Soft ice cream leaves the freezer's head through this spout and should fall into the cup as a ribbed rope.

Measure down from the head's flat underside, on the valve's axis. A piston of 24.85 mm slides down through the head into your spout. Shut, its foot stops 68.3 down, and almost nothing may stay below it. The head has a recess 31 in diameter and 4 deep for a 26 × 2.5 O-ring. It has two M4 threads, opposite each other, 25 from the axis.

The cup rises until its rim is 28.5 down and its inside floor 97.5 down. It is 73 wide inside at the rim and 55 at the floor. It should fill without a long free fall.

If the product is too firm, the piston can push with 400 N. Food contact, about -6 °C, washed daily. 300 pieces a year.

The piston's foot sets the length. It stops 68.3 mm down; 1.2 mm of play and a 3 mm star plate put the tip at 72.5. That is 44 inside the raised cup and 25 above its floor.

Acetal suits food, cold and a sliding piston. At 300 a year it is turned from bar, and the star is milled.

The bore is 25.2 and the outside 29, so the wall is 1.9 mm. With 400 N on the star the wall carries 400 / 162 mm² = 2.5 MPa along its length. Firm product also presses outward, with up to 400 / 485 mm² = 0.825 MPa, and that puts 0.825 × 12.6 / 1.9 = 5.5 MPa round the wall. Acetal yields at about 60, so the wall holds; the star plate and the flange bend and see more, which is to be tested. The slim spout leaves about 17 mm to the cup's wall at its tip.

The star has six points. Their 1.1 mm radii suit a small cutter and bring it to about 17 mm across.

A 2 mm spigot enters the 4 mm recess and squeezes the 2.5 mm O-ring to 2. The flange, 58 across and 6 thick, takes the two M4 screws.

CAD program (CadQuery, mm):

```python
"""Nozzle. A spout that reaches into the cup and ends in a star; its spigot presses the seal on the floor of the head's recess. Z points up on the valve's axis, and the head's underside lies at z = -70."""

from math import cos, hypot, radians, sin
import cadquery as cq

CLEAR = {3: 3.4, 4: 4.5, 5: 5.5, 6: 6.6, 8: 9, 12: 13.5}  # ISO 273 clearance holes


def polar(radius, angle, middle=(0, 0)):
    return (middle[0] + radius * cos(radians(angle)), middle[1] + radius * sin(radians(angle)))


def ring(count, radius, first=0, middle=(0, 0)):
    return [polar(radius, first + 360 * k / count, middle) for k in range(count)]


HEAD_SIDE = 140
PISTON_BORE = 25
NOZZLE_TIP, NOZZLE_D, NOZZLE_FLANGE, NOZZLE_HOLES, STAR = -142.5, 29, 6, ring(2, 25, 45), 3
NOZZLE_SEAT = (31, 4)
NOZZLE_SPIGOT = 2


def turned(points):
    """Revolves corners given as (diameter, z) about z."""
    return cq.Workplane("XZ").polyline([(d / 2, z) for d, z in points]).close().revolve(360, (0, 0, 0), (0, 1, 0))


top, spigot, bore = -HEAD_SIDE / 2, NOZZLE_SEAT[0] - 0.1, PISTON_BORE + 0.2
outside = [(27, NOZZLE_TIP), (NOZZLE_D, NOZZLE_TIP + STAR), (NOZZLE_D, top - NOZZLE_FLANGE), (58, top - NOZZLE_FLANGE), (58, top), (spigot, top), (spigot, top + NOZZLE_SPIGOT - 0.3), (spigot - 0.6, top + NOZZLE_SPIGOT)]

star = (
    cq.Workplane("XY", origin=(0, 0, NOZZLE_TIP))
    .polyline([p for k in range(6) for p in (polar(11, 60 * k), polar(4.5, 60 * k + 30))])
    .close()
    .extrude(STAR)
    .edges("|Z")
    .filter(lambda e: hypot(e.Center().x, e.Center().y) > 10)
    .fillet(1.1)
)
holes = (
    cq.Workplane("XY", origin=(0, 0, top))
    .pushPoints(NOZZLE_HOLES)
    .circle(CLEAR[4] / 2)
    .extrude(-NOZZLE_FLANGE)
)

nozzle = (
    turned([(0, NOZZLE_TIP), *outside, (bore, top + NOZZLE_SPIGOT), (bore, NOZZLE_TIP + STAR), (0, NOZZLE_TIP + STAR)])
    .cut(star)
    .cut(holes)
)

result = nozzle
```
